- Holds a spray nozzle's hanging tube under a drone's motor housing.
- Datum: the housing's flat underside, on the motor's axis.
- The housing has two M3 threads, 16.5 mm either side of the axis. A 3 mm drain hole, 26 mm from the axis, must stay open. Opposite it, 25 mm from the axis, a lamp's lens 10 mm across stands out of the housing.
- The tube is 14 mm outside and 11 mm inside; its top end lies 3 mm below the datum. It must hang square.
- Tube and nozzle together weigh under 0.1 kg and reach about 160 mm down. They see 3 g on landing, and shaking at up to 97 Hz from the rotor.
- Tube and nozzle come off as one for repair, with a hand tool.
- Fertiliser and pesticide spray all day.
- Quantity: 1,600 a year.

The load is small: 0.1 kg at 3 g is 3 N, and at 160 mm that is about 0.5 N m. Shaking is the real enemy, so the tube gets a long seat. A 14.1 mm bore, 14 mm deep, leaves a thin film of adhesive round it, and the shoulder at its end sets the tube's height.

Outside, the boss tapers from 25 mm at the flange to 17 mm at its mouth, so the section is thickest where the bending is greatest. The flange is 39 mm across and 3 mm thick, which takes in both screws and stops 5 mm short of the drain. The lens sets its size: it begins 25 - 5 = 20 mm from the axis, so a 40 mm flange would touch it, and a small error in either part would make them collide. At 39 mm there is a gap of 0.5 mm, of which the screws' play in their holes can take 0.2 mm. The chamfer on the rim is only 0.3 mm, which leaves the screw heads 1 mm of seat between hole and chamfer; a 1 mm chamfer would leave 0.3 mm. Two 3.4 mm holes let the whole nozzle come away with two screws.

Apart from those holes everything is round, so it is turned from 6061 bar, drilled in a jig and anodised. A casting die would not repay itself.

The model, in FreeCAD:

```python
"""Stem flange."""

import FreeCAD as App
import Part
from FreeCAD import Vector

M3_CLEAR = 3.4
FLANGE_SCREW_Y = 16.5
FLANGE_D, FLANGE_T, FLANGE_H = 39, 3, 17  # the rim clears the lamp's lens by 0.5
STEM_D = 14
STEM_BORE = 11
FLANGE_OUTSIDE = [(8.5, -FLANGE_H), (12.5, -FLANGE_T), (FLANGE_D / 2 - 0.3, -FLANGE_T), (FLANGE_D / 2, -FLANGE_T + 0.3), (FLANGE_D / 2, 0)]
FLANGE_INSIDE = [(STEM_D / 2 + 0.4, -FLANGE_H), (STEM_D / 2 + 0.05, -FLANGE_H + 0.4), (STEM_D / 2 + 0.05, -FLANGE_T), (STEM_BORE / 2, -FLANGE_T)]


def about_z(points):
    """Half a section, as (radius, z), to revolve about Z."""
    return Part.Face(Part.makePolygon([Vector(r, 0, z) for r, z in points + points[:1]]))


FLANGE_HOLES = [(0, -FLANGE_SCREW_Y), (0, FLANGE_SCREW_Y)]

section = about_z(FLANGE_OUTSIDE + [(STEM_BORE / 2, 0)] + FLANGE_INSIDE[::-1])
flange = section.revolve(Vector(0, 0, 0), Vector(0, 0, 1), 360)
for x, y in FLANGE_HOLES:
    flange = flange.cut(Part.makeCylinder(M3_CLEAR / 2, FLANGE_T + 2, Vector(x, y, -FLANGE_T - 1)))

result = flange
Part.show(result)
```
